After its wash, a robot's hand rises out of a basin and must be blown dry with nitrogen, supplied at up to 2 bar. Take the basin's middle as origin, and height zero at the top of two 20 mm water pipes that run front to back at x ±175; the part may rest on these and be welded to them.

The hand's two plates rise straight up. They span x −92 to 73, and their outer faces are at y ±117. They are 10 mm thick, and the ties between them come no lower than 25 mm up. Gas arrives by a hose of 6 mm with a 4 mm bore, under a hole in the deck at (175, −225), 185 mm down. Cassettes pass overhead at 165 mm. Acid traces drip from the hand, and no metal is allowed. One per machine, 12 a year.

A single PVDF pipe, bent hot, is both gas line and nozzle, with no joints along its length where acid could sit. It is 12 mm outside with 2 mm wall and bends of radius 25. It rises from the hose, crosses in front of the hand at y −140, runs back along the left water pipe and crosses behind at y 140. Then it runs forward over the right water pipe, crosses between the plates at y 80, runs forward at x −140, and crosses again at y −80 to end on the right water pipe. Welded to the water pipes on which it lies, it needs no bracket, and its top is only 12 mm up. The turn between the plates hangs free, 315 mm out from the right water pipe. It weighs under 90 g and sags about 1.5 mm, and a few more over the years, away from the ties.

The outer crossings' inner sides are at y ±134, 17 mm clear of the hand's plates. Eight jets on each side, 24 mm apart from x −94 to 74, cover the plates' width. They point inward and 30° down, so that the drops are driven back into the basin as the hand rises.

These jets strike only the plates' outer faces; alone, they would leave the inner ones, at y ±107, wet. So each of the two crossings between the plates has eight jets at the same x, pointing outward and 30° down. It passes 21 mm from the plates and 13 mm under their ties.

The jets are 0.5 mm. At 1.5 mm, the sixteen outer ones alone would open 28 mm², against 50 mm² in the pipe's bore but only 12.6 mm² in the hose's, so most of the 2 bar would be lost in the hose. At 0.5 mm, all thirty-two open 6.3 mm², half the hose's bore. Over 3 m of hose about 1 bar then reaches them, from which the gas leaves at nearly the speed of sound, and the last jets get nearly as much pressure as the first. They are drilled after bending. The far end is left open for a welded cap.

The part in OpenSCAD (millimetres):

```openscad
// Blow loop. Lies on the basin's two water pipes, and blows nitrogen at the hand as it rises.
// z = 0 is the ground under the machine; the tops of the water pipes, the brief's zero, are at z = 885.

$fn = 96;
eps = 0.01;

SIDES = [-1, 1];

function row(count, pitch, middle = 0) =
    [for (k = [0 : count - 1]) middle + pitch * (k - (count - 1) / 2)];

PLATE = 10;
DECK_Z = [735, 750];
WEIR_Z = [DECK_Z[1] + PLATE, 865];
TANK_EAR_Y = -215;
PIPE_D = 20;
PIPE_WALL = 2;
SMALL_D = 12;
SMALL_BEND = 25;
WATER_Z = 420;
SPRAY_Y = 230;
SPRAY_AT = [-175, SPRAY_Y, WATER_Z];
SPRAY_Z = WEIR_Z[1] + PIPE_D / 2;
SPRAY_DIP = 30;
JET_D = 0.5;  // all the jets together open half the hose's bore
BLOW_Y = 140;
INNER_X = -140;  // the turn between the hand's plates
INNER_Y = 80;
BLOW_Z = SPRAY_Z + (PIPE_D + SMALL_D) / 2;
BLOW_JETS = row(8, 24, -10);
BLOW_LOOP = [
    [-SPRAY_AT[0], TANK_EAR_Y - 10, 700],
    [-SPRAY_AT[0], TANK_EAR_Y - 10, BLOW_Z],
    [-SPRAY_AT[0], -BLOW_Y, BLOW_Z],
    [SPRAY_AT[0], -BLOW_Y, BLOW_Z],
    [SPRAY_AT[0], BLOW_Y, BLOW_Z],
    [-SPRAY_AT[0], BLOW_Y, BLOW_Z],
    [-SPRAY_AT[0], INNER_Y, BLOW_Z],
    [INNER_X, INNER_Y, BLOW_Z],
    [INNER_X, -INNER_Y, BLOW_Z],
    [-SPRAY_AT[0], -INNER_Y, BLOW_Z]
];

function unit(v) = v / norm(v);

// A round rod from place, along way
module rod(place, way, d, length) {
    translate(place)
        rotate([0, acos(unit(way)[2]), atan2(way[1], way[0])])
            cylinder(d = d, h = length);
}

// A quarter turn at a square corner, from direction a to direction b
module elbow(corner, a, b, d, bend) {
    middle = corner + (b - a) * bend;
    n = cross(a, b);
    multmatrix([
        [-b[0], a[0], n[0], middle[0]],
        [-b[1], a[1], n[1], middle[1]],
        [-b[2], a[2], n[2], middle[2]],
        [0, 0, 0, 1]
    ])
        rotate_extrude(angle = 90)
            translate([bend, 0])
                circle(d = d);
}

// A solid run through square corners, its two ends lengthened by past
module bent_rod(corners, d, bend, past = 0) {
    last = len(corners) - 1;
    for (i = [0 : last - 1]) {
        span = corners[i + 1] - corners[i];
        way = unit(span);
        from = i == 0 ? -past : bend - eps;
        to = norm(span) - (i == last - 1 ? -past : bend - eps);
        rod(corners[i] + way * from, way, d, to - from);
    }
    for (i = [1 : last - 1])
        elbow(corners[i], unit(corners[i] - corners[i - 1]), unit(corners[i + 1] - corners[i]), d, bend);
}

module bent_pipe(corners, d, wall, bend) {
    difference() {
        bent_rod(corners, d, bend);
        bent_rod(corners, d - 2 * wall, bend, past = 1);
    }
}

difference() {
    bent_pipe(BLOW_LOOP, SMALL_D, PIPE_WALL, SMALL_BEND);
    // The outer rows blow inward, and the inner rows outward
    for (side = SIDES, x = BLOW_JETS) {
        rod([x, side * BLOW_Y, BLOW_Z], [0, -side * cos(SPRAY_DIP), -sin(SPRAY_DIP)], JET_D, SMALL_D);
        rod([x, side * INNER_Y, BLOW_Z], [0, side * cos(SPRAY_DIP), -sin(SPRAY_DIP)], JET_D, SMALL_D);
    }
}
```
